At both ends of a servo motor's rotor we need something that stops the magnets from creeping endwise and gives the balancing machine a place to add weight. It turns at up to 3000 rpm inside a warm, closed motor.

From the shaft axis: the shaft's seat is 32.04 mm across. The rotor core's end face is 62 mm across, and the magnets lie outside it, from 31 to 35 mm radius. At the front, a shaft collar of 36 mm stands 3 mm from the core, and this piece fills that space. The rotor is later pushed through a stator bore of 71.5 mm. Magnetic flux must not find a short cut across the magnets' ends. Quantity: 40,000 a year, both ends alike.

Steel would lead flux across the magnets' ends, so the ring is aluminium 5052-H32. It is flat, and a compound die blanks the outside and all the holes from 3 mm sheet, the thickness that the space at the collar sets. The bore is then turned to 32.00 for a press fit on the shaft. Aluminium grows more than steel, so epoxy backs up the fit when the rotor is hot.

The outside is 66 mm. It covers the inner 2 mm of the magnets' ends, enough to stop them, and stays 2.75 mm clear of the stator bore all round when the rotor goes in.

Eight 5 mm holes lie on a 50 mm circle, one every 45°. Putty or slugs go into those nearest the light side, so balancing adds weight and never cuts into the core or magnets. Small chamfers at the bore help it onto the shaft.

The part in build123d (millimetres):

```python
"""Balance ring. Putty or slugs in its holes balance the rotor."""

from math import cos, radians, sin, tan
from build123d import *

LEAD_IN = 0.5
CORE_SEAT_D = 32
RING_D, RING_T, RING_LEAD_IN, RING_HOLE_CIRCLE, RING_HOLE = 66, 3, 0.4, 50, 5
POLES = 8


def turned(point, angle):
    """A point (x, y, and perhaps a corner radius) turned about the origin."""
    c, s = cos(radians(angle)), sin(radians(angle))
    return (point[0] * c - point[1] * s, point[0] * s + point[1] * c, *point[2:])


def around(points, count, start=0):
    return [turned(p, start + 360 * k / count) for k in range(count) for p in points]


def blend(before, corner, after):
    """Where the radius of a corner starts, its middle, and where it ends."""
    at = Vector(*corner[:2])
    if len(corner) < 3 or not corner[2]:
        return [at]
    u, v = (Vector(*before[:2]) - at).normalized(), (Vector(*after[:2]) - at).normalized()
    half = radians(u.get_angle(v)) / 2
    reach = corner[2] / tan(half)
    return [at + u * reach, at + (u + v).normalized() * corner[2] * (1 / sin(half) - 1), at + v * reach]


def outline(points, plane=Plane.XY):
    """A sketch from corners (x, y) or (x, y, radius)."""
    corners = [blend(points[k - 1], p, points[(k + 1) % len(points)]) for k, p in enumerate(points)]
    edges = []
    for corner, following in zip(corners, corners[1:] + corners[:1]):
        if len(corner) == 3:
            edges.append(Edge.make_three_point_arc(*corner))
        if (following[0] - corner[-1]).length > 1e-6:
            edges.append(Edge.make_line(corner[-1], following[0]))
    face = Face(Wire(edges))
    return plane * Sketch([face if face.normal_at().Z > 0 else -face])


def section(points):
    """Half of a round piece, from corners (r, z), ready to revolve about z."""
    return outline(points, Plane.XZ)


def level(z):
    return Plane.XY.offset(z)


def rounds(places, d, z):
    with BuildSketch(level(z)) as sketch:
        with Locations(*places):
            Circle(d / 2)
    return sketch.sketch


RING_HOLES = around([(RING_HOLE_CIRCLE / 2, 0)], POLES)


def sleeve(bore, d, length, inner=LEAD_IN, outer=LEAD_IN):
    """The half section of a plain ring with chamfered ends."""
    a, b = bore / 2, d / 2
    inside = [(a + inner, length), (a, length - inner), (a, inner), (a + inner, 0)] if inner else [(a, length), (a, 0)]
    outside = [(b - outer, 0), (b, outer), (b, length - outer), (b - outer, length)] if outer else [(b, 0), (b, length)]
    return section(inside + outside)


with BuildPart() as ring:
    revolve(sleeve(CORE_SEAT_D, RING_D, RING_T, RING_LEAD_IN, 0), Axis.Z)
    extrude(rounds(RING_HOLES, RING_HOLE, 0), RING_T, mode=Mode.SUBTRACT)

result = ring.part
```
